Where our robot's neck leaves the body there is a hole in the top cover. The collar dresses it and closes the way in for fingers and dust, while the neck turns 90° each way.

Origin: the crossing of the head's pan and tilt axes, z up, y forward. The neck carries a bowl that turns with it: a sphere of 75.9 mm outer radius about the origin, open at the top, its rim 47.8 mm from the pan axis at z = −59. Nothing fixed may touch it.

The cover's surface crosses the pan axis at z = −105 and falls about 26° toward the front. It is formed sheet and may stand 0.4 mm proud. Its hole is 104 mm across, centred where the pan axis meets the surface, with its axis leaning 23.5° forward. Two 3.4 mm holes for M3 screws lie at x ±82, y 0. No load but a hand in passing. 60 a year.

The collar joins a sloping, slightly uncertain surface to a level, turning bowl. It is a leaning cone with a spherical mouth, which I print in PA12 and paint.

The foot is a ring of 138 mm that covers the hole's edge. Its underside follows the cover with 0.6 mm of clearance, more than the 0.4 mm by which the sheet may rise. A 103.8 mm spigot drops into the hole and centres the collar. Its top stands 3 mm above the hole's plane, because the hole leans 2° less than the cover: at 1 mm the top would end up to 1.1 mm below the foot's underside, and over some 125° at the back the two wouldn't be joined. At 3 mm the spigot reaches at least 0.9 mm into the foot all round.

From the foot a cone with a wall of just under 3 mm, but only 1.7 mm at the back where it meets the lip, narrows to 92 mm across at z = −67. There a lip turns inward under the bowl. The lip's mouth is cut to a sphere of 78.9 mm radius, so a constant 3 mm gap follows the bowl through its turn. The bowl's rim reaches past the collar's top edge and hides the gap from above. That keeps out fingers and falling dust, but dust in the air can still drift in through the 3 mm. Bristles across the gap would touch the bowl, so I stop this dust lower down, between parts that stand still. A ring of open-cell filter foam, 98 mm across, 5 mm thick and of the same grade as the filter of the body's fan, is glued into the spigot's lower end. Its 40 mm hole grips the fixed 44 mm tube that holds the neck's bearings, and stretches over the neck's 52 mm flange when the cover is lowered. The foam lies 11 mm below the flange, the lowest part that turns above it, and still lets out the air that the fan blows in. The finest dust can pass it, as it can pass the fan's own filter. That leaves the way through the tube, so I ask the neck's designer for sealed bearings, 6805-2RS.

Two ears, 2.4 mm thick, reach out to the screw holes, since the ring ends short of them.

The model, in CadQuery:

```python
"""Collar, drawn in the robot's frame: x to its right, y forward, z up, from the floor under the middle of the wheels' axle.
The brief's origin, where the pan and tilt axes cross, is BALL, at (0, -105, 568)."""

import math
import cadquery as cq

NECK_Y, TILT_Z = -105, 568
PRINT_WALL = 2.4
SCATTER = 0.4  # by which the formed cover's outside may stand proud
SHOULDER_Z, SHOULDER_SLOPE = 312, 23.5
COVER_LINES = [  # x, y at the foot and at the top edge, and the wall's bulge
    (0, -328, 0, -282, 0),
    (40, -327, 36, -281, 0),
    (80, -322, 71, -277, 0),
    (110, -306, 97, -263, 1),
    (131, -268, 113, -234, 5),
    (146, -220, 125, -190, 6),
    (152, -160, 131, -134, 7),
    (154, -90, 132, -66, 7),
    (154, -20, 131, 4, 7),
    (153, 50, 129, 68, 7),
    (150, 120, 126, 124, 7),
    (120, 165, 100, 152, 3),
    (60, 170, 50, 156, 0),
    (0, 170, 0, 156, 0),
]
COVER_Z = 410
COVER_FALL = 0.522
COVER_ARCH = 0.0002
COVER_CROWN = 0.0002
BALL_R = 72
BOWL_GAP = 1.5
COLLAR_GAP = 3
COLLAR_R, COLLAR_TOP_R, COLLAR_TOP_Z, NECK_HOLE, COLLAR_EAR_X = 69, 46, 501, 104, 82
CLEAR = {3: 3.4, 4: 4.5, 5: 5.5, 8: 9}  # clearance holes, ISO 273


def tilted(z, slope):
    """A plane through height z on the axle that falls toward the nose."""
    return cq.Plane(origin=(0, 0, z), xDir=(1, 0, 0), normal=(0, math.sin(math.radians(slope)), math.cos(math.radians(slope))))


SHOULDER = tilted(SHOULDER_Z, SHOULDER_SLOPE)
COVER_FLOWS = [(0, 5), (5, 9), (9, 13)]


def on_plane(plane, x, y):
    return cq.Vector(x, y, plane.origin.z - y * plane.zDir.y / plane.zDir.z)


def mix(a, b, t):
    return a + (b - a) * t


def fair(rows, mirrored, rounds=2):
    """Rows on the cubic spline that the given rows control. It runs on through both ends into its mirror image."""
    def beyond(row):
        return [-v if k in mirrored else v for k, v in enumerate(row)]
    for _ in range(rounds):
        rows = [beyond(rows[1]), *rows, beyond(rows[-2])]
        rows = [row for a, b, c in zip(rows, rows[1:], rows[2:])
                for row in ([(u + 6 * v + w) / 8 for u, v, w in zip(a, b, c)], [(v + w) / 2 for v, w in zip(b, c)])][:-1]
    return rows


def tangents(line):
    """A line is the right half of a closed curve, from the centre plane round to the centre plane."""
    ends = [cq.Vector(-line[1].x, line[1].y, line[1].z), *line, cq.Vector(-line[-2].x, line[-2].y, line[-2].z)]
    return [(b - a).normalized() for a, b in zip(ends, ends[2:])]


def outward(line, up):
    return [t.cross(up).normalized() for t in tangents(line)]


def blend(before, corner, after, size):
    """Five lines that round off the edge between two faces."""
    rows = [(c + (a - c).normalized() * size, c, c + (b - c).normalized() * size) for a, c, b in zip(before, corner, after)]
    return [[mix(mix(a, c, t), mix(c, b, t), t) for a, c, b in rows] for t in (0, 0.25, 0.5, 0.75, 1)]


def sunk(lines, depth):
    """The lines of the surface that lies depth under the given one. The first line is a flat mouth; the last is a flat end."""
    def flat(line):
        return (line[-1] - line[0]).cross(cq.Vector(1, 0, 0)).normalized()
    middle = len(lines[0]) // 2
    hand = math.copysign(1, tangents(lines[0])[middle].cross(lines[-1][middle] - lines[0][middle]).x)
    axis = lines[-1][0] + lines[-1][-1] - lines[0][0] - lines[0][-1]
    first, last = (flat(line) * math.copysign(1, way * flat(line).dot(axis)) for line, way in ((lines[0], -1), (lines[-1], 1)))
    result = []
    for k, line in enumerate(lines):
        moved = []
        for i, (p, t) in enumerate(zip(line, tangents(line))):
            m = t.cross(p - lines[k - 1][i]).normalized() * hand if k else first
            n = t.cross(lines[k + 1][i] - p).normalized() * hand if k + 1 < len(lines) else last
            c, d = m.dot(n), depth if k else 0
            moved.append(p - (m + n) * (depth / (1 + c)) if d == depth else p - (m * (d - c * depth) + n * (depth - c * d)) * (1 / (1 - c * c)))
        result.append(moved)
    return result


def ring(line):
    """The closed curve through a line and its mirror image, in six spans that meet smoothly."""
    points = [*line, *(cq.Vector(-p.x, p.y, p.z) for p in line[-2:0:-1])]
    count, half = len(points), len(line) - 1
    def slope(k):
        return ((points[(k + 1) % count] - points[k - 1]) * 8 - (points[(k + 2) % count] - points[k - 2])) * (1 / 12)
    knots = [round(half * share) for share in (0.11, 0.49, 0.81)]
    knots += [count - k for k in knots[::-1]]
    return cq.Wire.assembleEdges([
        cq.Edge.makeSpline([points[k % count] for k in range(a, b + 1)], tangents=[slope(a), slope(b % count)],
                           parameters=list(range(b - a + 1)), scale=False)
        for a, b in zip(knots, [*knots[1:], knots[0] + count])])


def skin(lines, smooth):
    """A solid lofted through the lines, flowing through each (first, last) of smooth."""
    rings = [ring(line) for line in lines]
    faces = [cq.Face.makeFromWires(rings[0]), cq.Face.makeFromWires(rings[-1])]
    for first, last in smooth:
        faces += [f for f in cq.Solid.makeLoft(rings[first:last + 1]).Faces() if f.geomType() != "PLANE"]
    return cq.Solid.makeSolid(cq.Shell.makeShell(faces)).fix()


def cover_top(x, y):
    return cq.Vector(x, y, COVER_Z - COVER_FALL * y - COVER_ARCH * y * y - COVER_CROWN * x * x)


COVER_PLAN = fair(COVER_LINES, mirrored=(0, 2))
COVER_FOOT = [on_plane(SHOULDER, row[0], row[1]) for row in COVER_PLAN]
COVER_OUT = outward(COVER_FOOT, SHOULDER.zDir)
NECK_PLANE = cq.Plane(origin=cover_top(0, NECK_Y), xDir=(1, 0, 0), normal=(0, COVER_FALL + 2 * COVER_ARCH * NECK_Y, 1))


def cover_lines(depth=0):
    edge = [cover_top(row[2], row[3]) for row in COVER_PLAN]
    wall = [[mix(a, b, t) + n * (row[4] * 6.75 * t * t * (1 - t)) for a, b, n, row in zip(COVER_FOOT, edge, COVER_OUT, COVER_PLAN)] for t in (0.25, 0.45, 0.65, 0.82)]
    below = [mix(a, b, -10 / (b - a).dot(SHOULDER.zDir)) for a, b in zip(COVER_FOOT, wall[0])]
    top = [[cover_top(p.x * k, mix(NECK_Y, p.y, k)) for p in edge] for k in (0.8, 0.55, 0.3)]
    crown = [q - NECK_PLANE.zDir * (q - NECK_PLANE.origin).dot(NECK_PLANE.zDir) for q in (cover_top(p.x * 0.1, mix(NECK_Y, p.y, 0.1)) for p in edge)]
    return sunk([below, *wall, *blend(wall[-1], edge, top[0], 6), *top, crown], depth)


def cover_body(depth=0):
    return skin(cover_lines(depth), COVER_FLOWS)


SIDES = (1, -1)


def spot(body, x, y):
    """Where a ray from above meets a body, as a plane that looks outward, its x level and its y upward."""
    ray = cq.Edge.makeLine(cq.Vector(x, y, 600), cq.Vector(x, y, 400))
    hit = max(ray.intersect(body).Vertices(), key=lambda v: v.Z)
    point = cq.Vector(*hit.toTuple())
    normal = min(body.Faces(), key=lambda f: f.distance(hit)).normalAt(point)
    normal = normal * math.copysign(1, normal.z)
    return cq.Plane(origin=point, xDir=cq.Vector(0, 0, 1).cross(normal), normal=normal)


def peg(plane, d, start, end):
    return cq.Workplane(plane).workplane(offset=start).circle(d / 2).extrude(end - start)


BALL = cq.Vector(0, NECK_Y, TILT_Z)
BOWL_R = BALL_R + BOWL_GAP + PRINT_WALL

slope, top = NECK_PLANE, cq.Plane(origin=(0, NECK_Y, COLLAR_TOP_Z), xDir=(1, 0, 0), normal=(0, 0, 1))
neck_hole_plane = cq.Plane(origin=slope.origin, xDir=SHOULDER.xDir, normal=SHOULDER.zDir)


def cone(wall, past):
    foot = cq.Workplane(slope).workplane(offset=3 - past).circle(COLLAR_R - 5 - wall)
    tip = cq.Workplane(top).workplane(offset=past).circle(COLLAR_TOP_R - wall)
    return cq.Workplane(obj=cq.Solid.makeLoft([foot.val(), tip.val()]))


collar = (
    peg(slope, 2 * COLLAR_R, -4, 5)
    .faces(">Z").edges().fillet(2)
    .union(cone(0, 0))
    .cut(cq.Workplane(obj=cover_body(-0.6)))
)

cover = cover_body()
for s in SIDES:
    p = spot(cover, s * COLLAR_EAR_X, NECK_Y)
    outline = cq.Sketch().push([(7 * s, 0)]).rect(24, 10).reset().vertices().fillet(4.9)
    ear = cq.Workplane(p).workplane(offset=SCATTER).placeSketch(outline).extrude(PRINT_WALL)
    collar = collar.union(ear.cut(peg(p, CLEAR[3], -1, 4)))

collar = (
    collar
    .cut(cone(3, 0.5))
    .union(peg(top, 2 * COLLAR_TOP_R - 2, -3, 0).cut(peg(top, 2 * COLLAR_TOP_R - 19, -3, 0)))  # lip that closes on the bowl
    .union(peg(neck_hole_plane, NECK_HOLE - 0.2, -6, 3))  # spigot, high enough to meet the foot at the back too
    .cut(peg(neck_hole_plane, NECK_HOLE - 6, -7, 6))  # a ring of filter foam is glued into its lower end
    .cut(cq.Workplane("XY", origin=BALL.toTuple()).sphere(BOWL_R + COLLAR_GAP))
)

result = collar
```
